The still half of a pair of hair scissors: blade, shank and finger ring, kept light. Datum: pivot axis; z = 0 between the halves, +z outward, +y to the tip, +x to its edge.

- Other half: bears at y = −16. Closed, its edge arcs (R500) from x = −4.4 at y = 8 to −0.5 at y = 70. Cover it by 0.5 mm; cross it by 1 mm at the tip.
- Pivot screw: neck 3.13 mm square, mustn't turn, but must slide along its axis, so that the spring alone presses the halves together.
- Leaf spring: presses on z = 2.5 at y = 6.8 and −12.6; tab 1.6 × 0.3 mm, 1.3 deep, at y = −13.2.
- Soft insert: oval eye 20.2 × 24.4 mm, 5 thick, flared 6°, at (5.7, −64.3), turned 2°.
- Bumper: stem 1.95 × 3 mm, at (−4.75, −54.3), facing 164°; 107 N.
- Finger rest: M3.5 × 0.35 stud, at (10.9, −81.05), facing −53°; 30 N, 16 mm out.
- Cutting: 27 N on the ring.
- Wet use; 6,000 yearly.

The blade must be hard and resist water, so I forge this half in stainless 420 and harden it to 54 HRC. Forging gives the 6° draft and rounded rims. The window and the flats are milled, the square hole is broached, and the blade is ground.

The edge is 35° and runs into a convex outer face. The inner face is bowed 0.15 mm and ground hollow, so that it touches the other half only at the ride and at the crossing point. A 0.6 mm line is left for honing.

The shank is weakest just behind the ride, at about 6 × 2.5 mm: 27 N × 43 mm / 15 mm³ = 77 MPa. The finger rest can bend it more: pushed in the plane of the blades while the blade is held, it gives 30 N × 69 mm / 15 mm³ = 138 MPa. Steel of 54 HRC yields above 1000 MPa. That leaves room for a window, which saves about 4 g.

The square hole is 3.2 mm, 0.07 mm over the screw's neck. The hole for the spring's tab is 1.6 mm deep and stops 0.9 mm short of the inner face. Bumper and finger rest each get a milled flat, because they would rock on the ridge that the draft leaves at mid-thickness.

The part in FreeCAD (millimetres):

```python
"""Finger half."""

import FreeCAD as App
import Part
from FreeCAD import Vector
from math import atan2, copysign, cos, degrees, radians, sin, sqrt, tan

X, Y, Z = Vector(1, 0, 0), Vector(0, 1, 0), Vector(0, 0, 1)

HALF_T = 2.5  # thickness at the pivot
DRAFT = 6
RIM_R = 0.7
BLADE_BLANK = [(5.1, 8, 50), (4.8, 38, 150), (2, 71.5, 1.5), (-2.3, 71.5, 1.5), (-5.8, 30, 300), (-6.4, -15.2, 2.5)]
FINGER_OUTLINE = BLADE_BLANK + [
    (0.8, -20.3, 4), (-0.4, -38, 60), (-6, -57.5, 40), (-7.4, -68.5, 2.5), (0.2, -78.6, 25), (8.3, -83.4, 1.5),
    (12.3, -80.4, 2), (16.6, -72.8, 20), (19.7, -63.7, 6), (8.8, -42.7, 8), (10.4, -33, 10), (6.3, -20.5, 35)]
WINDOW_R = 1.3  # the tightest corners take the radius of a cutter
WINDOW_BREAK = 0.3
FINGER_WINDOW = [(3, -21.8, 1.7), (0.1, -48.2, WINDOW_R), (7.2, -47.6, WINDOW_R), (6.3, -38.5, 15), (7.3, -32.2, 6)]
EYE = (10.1, 12.2)  # half axes of the steel eye
FINGER_EYE = App.Placement(Vector(5.7, -64.3, 0), App.Rotation(Z, 2))
COVE_R = 5  # the ride face runs out into the shank in a cove
COVE_AT = App.Placement(Vector(0, -21.2, 0), App.Rotation(Z, 14))
TIP_Y, TIP_R, TIP_CORNER_X = 70, 1, -1.5
HEEL_Y, HEEL_R = 7.8, 2.5
EDGE_X, EDGE_R = 4.4, 500  # place at the heel, and radius: the tips cross by 1, and each edge lies 0.5 inside the other spine
SPINE_X, SPINE_Y, SPINE_R = -5.5, -12, 800  # widest place, and radius
EDGE_ANGLE, FACE_ANGLE, CONVEX_R = 35, 14, 12
SPINE_ANGLE, RIDGE_R = 55, 1
NOSE_Z, NOSE_R = 0.4, 0.3  # the spine is bevelled from both faces to a blunt, round nose
RIDE_Y, SET, SET_CURL = -16, 0.15, 0.2  # the bow tightens toward its ends, as the blade gets thin
HOLLOW_R, HOLLOW_X, HOLLOW_ENDS = 30, -0.25, (-6, 66)
INSIDE_LINE = 0.6
KEY = 3.2
KEY_R = 0.4
TAB_HOLE_D, TAB_HOLE_Y, TAB_HOLE_DEPTH = 2.4, -13, 1.6
FLAT_L, FLAT_R = 4.8, 1.25  # milled just through the forging's draft, and placed from the pivot
STEM_HOLE = 2
BUMPER_AT = App.Placement(Vector(-4.75, -54.3, 0), App.Rotation(Z, 164) * App.Rotation(Y, 90))
STUD_D = 3.5
STUD_SINK = 3.7  # the mouth of its hole clears the small radius where the stud meets its collar
REST_AT = App.Placement(Vector(10.9, -81.05, 0), App.Rotation(Z, -53) * App.Rotation(Y, 90))
SIDE_HOLE_DEPTH = 7  # both holes run through into the eye, under the insert


def level(z):
    """The plane at height z."""
    return App.Placement(Vector(0, 0, z), App.Rotation())


def across(y):
    """The plane across the blade at y, in which sections are drawn as (x, z)."""
    return App.Placement(Vector(0, y, 0), App.Rotation(X, 90))


def rounded(corners, plane=level(0), inset=0):
    """A closed wire inside corners (x, y, radius); an inset needs them anticlockwise."""
    points = [Vector(x, y, 0) for x, y, _ in corners]
    bends = []
    for i, point in enumerate(points):
        radius = corners[i][2]
        before = (point - points[i - 1]).normalize()
        after = (points[(i + 1) % len(points)] - point).normalize()
        turn = atan2(before.cross(after).z, before.dot(after))
        reach = radius * tan(abs(turn) / 2)
        start = point - before * reach + Vector(-before.y, before.x, 0) * inset
        middle = end = start
        if radius:
            end = point + after * reach + Vector(-after.y, after.x, 0) * inset
            inward = (after - before).normalize()
            middle = point + inward * (radius / cos(turn / 2) - radius + copysign(inset, turn))
        bends.append([plane.multVec(p) for p in (start, middle, end)])
    edges = []
    for i, (start, middle, end) in enumerate(bends):
        edges.append(Part.LineSegment(bends[i - 1][2], start).toShape())
        if corners[i][2]:
            edges.append(Part.Arc(start, middle, end).toShape())
    return Part.Wire(edges)


def rounded_box(length, width, height, corner, radius):
    """A box with its upright edges rounded."""
    box = Part.makeBox(length, width, height, corner)
    upright = [e for e in box.Edges if abs(e.Vertexes[0].Z - e.Vertexes[1].Z) > height / 2]
    return box.makeFillet(radius, upright)


def spline_face(points, *corners):
    """A flat face between a spline through points and the straight way back by corners."""
    curve = Part.BSplineCurve()
    curve.interpolate(points)
    back = Part.makePolygon([points[-1], *corners, points[0]])
    return Part.Face(Part.Wire([curve.toShape()] + back.Edges))


def forged_slab(outline, eye):
    """A half at full thickness, drafted both ways from the parting plane, with rounded rims."""
    inset = HALF_T * tan(radians(DRAFT))
    parting = rounded(outline)
    top = rounded(outline, level(HALF_T), inset)
    slab = Part.makeLoft([parting, top], True, True)
    ellipses = []
    for z, growth in ((0, 0), (HALF_T, inset)):
        a, b = EYE[0] + growth, EYE[1] + growth
        ellipse = Part.Ellipse(
            eye.multVec(Vector(0, b, z)), eye.multVec(Vector(-a, 0, z)), eye.multVec(Vector(0, 0, z)))
        ellipses.append(Part.Wire([ellipse.toShape()]))
    slab = slab.cut(Part.makeLoft(ellipses, True, True))
    top_face = max(slab.Faces, key=lambda f: f.CenterOfMass.z)
    slab = slab.makeFillet(RIM_R, top_face.Edges)
    return slab.fuse(slab.mirror(Vector(0, 0, 0), Z))


def ride_cut():
    """What lies under the ride face, from the cove to past the tip."""
    cut = Part.makeBox(70, 110, 2 * COVE_R, Vector(-35, -COVE_R, -2 * COVE_R))
    edge = [e for e in cut.Edges if all(abs(v.Y + COVE_R) < 1e-6 and abs(v.Z) < 1e-6 for v in e.Vertexes)]
    cut = cut.makeFillet(COVE_R, edge)
    cut.Placement = COVE_AT * cut.Placement
    return cut


def convex_cut():
    """What lies over the outer face of the blade, from the heel to past the tip."""
    knee = CONVEX_R * tan(radians(EDGE_ANGLE - FACE_ANGLE) / 2)
    edge, face = radians(EDGE_ANGLE), radians(FACE_ANGLE)
    x, z = EDGE_X - knee * cos(edge), knee * sin(edge)
    wedge_x, face_x = x + 6 * cos(edge), x - 12 * cos(face)
    section = [
        (wedge_x, z - 6 * sin(edge), 0), (x, z, CONVEX_R), (face_x, z + 12 * sin(face), 0),
        (face_x, 10, 0), (wedge_x, 10, 0)]
    cut = Part.Face(rounded(section, across(HEEL_Y))).revolve(
        Vector(EDGE_X - EDGE_R, HEEL_Y, 0), Z, degrees(TIP_Y / EDGE_R))
    heel = [e for e in cut.Edges if all(abs(v.Y - HEEL_Y) < 1e-6 and v.Z < 9 for v in e.Vertexes)]
    return cut.makeFillet(HEEL_R, heel)


def spine_cut():
    """What lies outside the spine: its blunt nose, its slope, and the rounded ridge, which runs out at the face's angle."""
    centre = Vector(SPINE_X + SPINE_R, SPINE_Y, 0)
    slope, face = radians(SPINE_ANGLE), radians(FACE_ANGLE)
    under_z = NOSE_Z - 2 * sin(slope)
    ridge_x, ridge_z = SPINE_X + (HALF_T - NOSE_Z - 0.1) / tan(slope), HALF_T - 0.1
    end_z = ridge_z + 2 * sin(face)
    section = [
        (SPINE_X + 2 * cos(slope), under_z, 0), (SPINE_X, NOSE_Z, NOSE_R), (ridge_x, ridge_z, RIDGE_R),
        (ridge_x + 2 * cos(face), end_z, 0), (SPINE_X - 3, end_z, 0), (SPINE_X - 3, under_z, 0)]
    cut = Part.Face(rounded(section, across(SPINE_Y))).revolve(centre, Vector(0, 0, -1), 7)
    return cut.rotated(centre, Vector(0, 0, -1), -0.5)


def set_z(y):
    """Height of the bowed inner face over the line from ride to tip."""
    along = (2 * y - RIDE_Y - TIP_Y) / (TIP_Y - RIDE_Y)
    return SET * (1 - along**2) * (1 + SET_CURL * along**2)


def edge_x(y):
    """Where the convex face meets z = 0."""
    return EDGE_X - EDGE_R + sqrt(EDGE_R**2 - (y - HEEL_Y) ** 2)


def hollow_floor():
    """Points (y, z) of the wheel's path, which sinks as the blade widens."""
    floor = [(y, set_z(y)) for y in HOLLOW_ENDS]
    for y in range(10, HOLLOW_ENDS[1], 15):
        half_width = edge_x(y) - set_z(y) / tan(radians(EDGE_ANGLE)) - INSIDE_LINE - HOLLOW_X
        floor.append((y, set_z(y) + half_width**2 / (2 * HOLLOW_R)))
    return sorted(floor)


def inner_cuts():
    """What lies under the set, and in the hollow."""
    bow = spline_face(
        [Vector(-10, y, set_z(y)) for y in range(RIDE_Y - 1, TIP_Y + 2, 8)]
    ).extrude(Vector(20, 0, 0))
    axis = Vector(HOLLOW_X, 0, -HOLLOW_R)
    hollow = spline_face(
        [Vector(HOLLOW_X, y, z) for y, z in hollow_floor()],
        Vector(HOLLOW_X, HOLLOW_ENDS[1], -HOLLOW_R),
        Vector(HOLLOW_X, HOLLOW_ENDS[0], -HOLLOW_R),
    ).revolve(axis, Y, 360)
    return [bow, hollow.rotated(axis, Y, 180)]  # the wheel's seam is turned away from the blade


def tip_cut():
    """What lies beyond the tip, which is rounded toward the spine."""
    tip = rounded_box(6, 6, 4 * HALF_T, Vector(TIP_CORNER_X, TIP_Y - 6, -2 * HALF_T), TIP_R)
    return Part.makeBox(12, 6, 4 * HALF_T, Vector(-6, TIP_Y - TIP_R, -2 * HALF_T)).cut(tip)


def flat_cut():
    """What lies outside a flat on the side of a ring, which faces along z."""
    x, y = -2 * HALF_T, FLAT_L / 2
    slot = Part.Wire([
        Part.LineSegment(Vector(x, -y, 0), Vector(x, y, 0)).toShape(),
        Part.Arc(Vector(x, y, 0), Vector(x, y + FLAT_R, FLAT_R), Vector(x, y, 2 * FLAT_R)).toShape(),
        Part.LineSegment(Vector(x, y, 2 * FLAT_R), Vector(x, -y, 2 * FLAT_R)).toShape(),
        Part.Arc(Vector(x, -y, 2 * FLAT_R), Vector(x, -y - FLAT_R, FLAT_R), Vector(x, -y, 0)).toShape(),
    ])
    return Part.Face(slot).extrude(Vector(4 * HALF_T, 0, 0))


def half(outline, eye, window):
    """What both halves have: blade, ride, windowed shank and ring."""
    opening = Part.Face(rounded(window, level(-2 * HALF_T))).extrude(Vector(0, 0, 4 * HALF_T))
    body = forged_slab(outline, eye).cut(opening)
    for side in (1, -1):
        face = max(body.Faces, key=lambda f: side * f.CenterOfMass.z)
        rim = min(face.Wires, key=lambda w: (w.CenterOfMass - Vector(4.5, -36, 0)).Length)
        body = body.makeChamfer(WINDOW_BREAK, rim.Edges)
    for cut in (ride_cut(), *inner_cuts(), convex_cut(), spine_cut(), tip_cut()):
        body = body.cut(cut)
    return body


body = half(FINGER_OUTLINE, FINGER_EYE, FINGER_WINDOW)
body = body.cut(rounded_box(KEY, KEY, HALF_T, Vector(-KEY / 2, -KEY / 2, 0), KEY_R))
body = body.cut(
    Part.makeCylinder(TAB_HOLE_D / 2, TAB_HOLE_DEPTH, Vector(0, TAB_HOLE_Y, HALF_T - TAB_HOLE_DEPTH))
)
for seat in (BUMPER_AT, REST_AT):
    flat = flat_cut()
    flat.Placement = seat * flat.Placement
    body = body.cut(flat)
inward = BUMPER_AT.Rotation.multVec(Vector(0, 0, -1))
body = body.cut(Part.makeCylinder(STEM_HOLE / 2, SIDE_HOLE_DEPTH, BUMPER_AT.Base, inward))
inward = REST_AT.Rotation.multVec(Vector(0, 0, -1))
body = body.cut(Part.makeCylinder(STUD_D / 2, SIDE_HOLE_DEPTH, REST_AT.Base, inward))
body = body.cut(Part.makeCone(STUD_SINK / 2, 0, STUD_SINK / 2, REST_AT.Base, inward))

result = body
Part.show(result)
```
